Two side plates of a benchtop welding positioner, each of 3 mm S235 sheet, must be held with their inner faces 300 mm apart. The spacing matters because a tilting head runs between them with only 0.8 mm of end play in all. Each spacer sits between a pair of 9 mm holes and is held at each end by an M8 x 20 screw over a 1.6 mm washer, tightened to about 15 kN; 2,000 spacers are needed a year, for a dusty shop.

The end faces do the work here: they set the 300 mm and pass the screw's clamp load into thin sheet. At 16 mm diameter the ring around a 9 mm hole is 137 mm², so 15 kN presses at 109 MPa. A 12 mm rod would leave only 49 mm² and press at about 300 MPa, which crushes S235.

I use bright free-cutting bar. Its outside needs no machining, so the lathe only faces both ends to length and taps them. Facing both ends keeps the length true enough for the 0.8 mm of play.

The screw reaches 20 - 3 - 1.6 = 15.4 mm into the rod. The M8 thread is 18 mm deep with the drill going 2.5 mm further, so the screw cannot bottom before it clamps. A black oxide finish keeps the length unchanged.

The part in build123d (millimetres):

```python
"""Tie rod."""

from build123d import *

PITCH = {3: 0.5, 4: 0.7, 5: 0.8, 6: 1, 8: 1.25, 10: 1.5}
CORE = {3: 2.5, 4: 3.3, 5: 4.2, 6: 5, 8: 6.8, 10: 8.5}
SIDE_X = 150
ROD_D = 16
CUT = Mode.SUBTRACT


def outline(points):
    """A polygon; a third number rounds that corner."""
    with BuildSketch(mode=Mode.PRIVATE) as sketch:
        Polygon(*[p[:2] for p in points], align=None)
        for x, y, r in (p for p in points if len(p) == 3):
            fillet(sketch.vertices().sort_by_distance((x, y, 0))[0], r)
    return sketch.sketch


def prism(shape, z0, z1, at=((0, 0),), on=Plane.XY, mode=Mode.ADD):
    with BuildSketch(on.offset(z0)) as sketch:
        with Locations(*at):
            add(outline(shape) if isinstance(shape, list) else shape)
    extrude(sketch.sketch, z1 - z0, dir=on.z_dir, mode=mode)


def boss(d, z0, z1, at=((0, 0),), on=Plane.XY, mode=Mode.ADD):
    prism(Face(Wire.make_circle(d / 2)), z0, z1, at, on, mode)


def hole(d, z0, z1, at=((0, 0),), on=Plane.XY):
    boss(d, z0, z1, at, on, CUT)


def tapped(d, z0, z1, at=((0, 0),), on=Plane.XY):
    """A blind thread from z0 to z1, drilled two pitches further."""
    hole(d, z0, z1, at, on)
    hole(CORE[d], z1, z1 + (2 if z1 > z0 else -2) * PITCH[d], at, on)


THREAD_DEEP = {6: 14, 8: 18}  # depth of an end thread, by its size

with BuildPart() as rod:
    boss(ROD_D, -SIDE_X, SIDE_X)
    for s in (-1, 1):
        tapped(8, s * SIDE_X, s * (SIDE_X - THREAD_DEEP[8]))

result = rod.part
```
